A barbecue's lid has an outer skin and an inner shell. This part is the roof and front wall of the inner shell, facing the heat.

Datum: the middle of the cooking deck, at shelf-top level. y is to the rear, z up.

- The outer skin is 528 mm wide, arched to a 900 mm radius about y = 62, z = −700. It should stay cooler than the inside.
- The skin's lips lie on this part, sloping 22.7° at the front and 14° at the rear. M4 nuts with 5.4 mm shanks poke through them at x = ±234: at y = −283, z = 93 and at y = 294, z = 133.
- Side walls and two ribs get welded on inside. The side walls are 0.8 mm sheet. Their outer faces are at x = ±253 up to 815 mm from the arch's centre, step out to ±260 at 819 mm and lean out to ±263 under the roof.
- The shut lid rests on two rubber pads, pushed into 6 mm holes at x = ±205, y = −235, z = 3, with about 25 N each.
- The front edge drops between fixed walls 436 mm apart.

4,000 a year, outdoors, greasy.

Keeping the outer skin cooler calls for air between the two, so the liner is arched to 865 mm about the same centre. That leaves a 34 mm gap under the skin.

It is 0.8 mm stainless 304, light for a lid that is lifted by hand. One sheet, 525 mm wide, is laser cut, rolled and folded; the curve is single, so no press tool is needed. The arch ends in tangent flats, 30 mm long at the front and 36 mm at the rear, where the skin's lips lie flat. Four 5.8 mm holes there clear the nuts' shanks.

At the front the sheet folds down into a 96 mm wall that leans inward, then turns back into a 26 mm sill holding the pads. The sill is 431 mm wide, which leaves 2.5 mm to the fixed wall on each side. Above it the front wall widens in steps to follow the side walls that are welded to it.

The part in FreeCAD (millimetres):

```python
"""Hood liner."""

import FreeCAD as App
import Part
from FreeCAD import Vector
from math import cos, radians, sin

SIDES = (1, -1)
CLINCH4 = 5.4
ARCH_Y, ARCH_Z, ARCH_FRONT, ARCH_REAR = 62, -700, -22.7, 14
LINER_R = 865
CREASE_R = 813
HOOD_W = 528
SKIRT_X = 253
CREASE_STEP = 7
HOOD_T = 0.8
WALL_FOOT = Vector(0, -252, 3)
PAD_X = 205
PAD_Y = -235
CHEEK_X = 220
CHEEK_T = 2
HOOD_X = HOOD_W / 2


def arch(r, angle, along=0):
    """Point at x = 0 on the tangent to an arch of the hood."""
    c, s = cos(radians(angle)), sin(radians(angle))
    return Vector(0, ARCH_Y + along * c + r * s, ARCH_Z - along * s + r * c)


CHIN = arch(LINER_R, ARCH_FRONT, -30)
WALL = (WALL_FOOT - CHIN).normalize()  # down the hood's front wall


def inner(corner, a, b):
    """Point at x = 0 of the inside of a bend from direction a to direction b."""
    way = a + b
    return corner + Vector(0, -way.z, way.y) * (HOOD_T / (1 + a.dot(b)))


t, x, sill = HOOD_T, HOOD_X - HOOD_T - 0.5, CHEEK_X - CHEEK_T - 2.5
front = radians(ARCH_FRONT)
crease = (LINER_R - CREASE_R) / WALL.dot(Vector(0, -sin(front), -cos(front)))
length = (WALL_FOOT - CHIN).Length
middle = (ARCH_FRONT + ARCH_REAR) / 2
chin_in = inner(CHIN, Vector(0, -cos(front), sin(front)), WALL)
foot_in = inner(WALL_FOOT, WALL, Vector(0, 1, 0))

# the bent sheet
top = Part.Arc(
    arch(LINER_R, ARCH_REAR), arch(LINER_R, middle), arch(LINER_R, ARCH_FRONT)
).toShape()
front_bends = Part.makePolygon([
    arch(LINER_R, ARCH_FRONT),
    CHIN,
    WALL_FOOT,
    WALL_FOOT + Vector(0, 26, 0),
    WALL_FOOT + Vector(0, 26, t),
    foot_in,
    chin_in,
    arch(LINER_R - t, ARCH_FRONT),
])
underside = Part.Arc(
    arch(LINER_R - t, ARCH_FRONT), arch(LINER_R - t, middle), arch(LINER_R - t, ARCH_REAR)
).toShape()
rear_end = Part.makePolygon([
    arch(LINER_R - t, ARCH_REAR),
    arch(LINER_R - t, ARCH_REAR, 36),
    arch(LINER_R, ARCH_REAR, 36),
    arch(LINER_R, ARCH_REAR),
])
profile = Part.Wire([top, *front_bends.Edges, underside, *rear_end.Edges])
liner = Part.Face(profile).translated(Vector(-x, 0, 0)).extrude(Vector(2 * x, 0, 0))
for corner, radius in ((CHIN, 2 * t), (chin_in, t), (WALL_FOOT, 2 * t), (foot_in, t)):
    edge = min(liner.Edges, key=lambda e: e.CenterOfMass.distanceToPoint(corner))
    liner = liner.makeFillet(radius, [edge])

# the front wall follows the side walls that are welded to it
normal = Vector(0, -WALL.z, WALL.y)
outline = [
    CHIN + Vector(across, 0, 0) + WALL * down
    for across, down in (
        (HOOD_X, 0),
        (HOOD_X, length),
        (sill, length),
        (sill, length - 3),
        (SKIRT_X - t, length - 3),
        (SKIRT_X - t, crease - 3),
        (SKIRT_X + CREASE_STEP - 2 * t, crease - 14),
        (x - 1.5, 3),
        (x - 1.5, 0),
    )
]
notch = Part.Face(Part.makePolygon(outline + outline[:1]))
notch = notch.translated(normal * -2).extrude(normal * 4)
liner = liner.cut(notch).cut(notch.mirror(Vector(0, 0, 0), Vector(1, 0, 0)))
for s in SIDES:
    corner = WALL_FOOT + Vector(s * (sill + 50) - 50, -30, -2)
    liner = liner.cut(Part.makeBox(100, 60, 4, corner))

# liner screws
for a, along in ((ARCH_FRONT, -12), (ARCH_REAR, 24)):
    seat = arch(LINER_R - HOOD_T, a, along)
    axis = Vector(0, -sin(radians(a)), -cos(radians(a)))
    for s in SIDES:
        start = seat + Vector(s * 234, 0, 0) - axis * 6
        liner = liner.cut(Part.makeCylinder((CLINCH4 + 0.4) / 2, 12, start, axis))

# pad holes
for s in SIDES:
    liner = liner.cut(
        Part.makeCylinder(6 / 2, 12, Vector(s * PAD_X, PAD_Y, WALL_FOOT.z - 6))
    )

result = liner.removeSplitter()
Part.show(result)
```
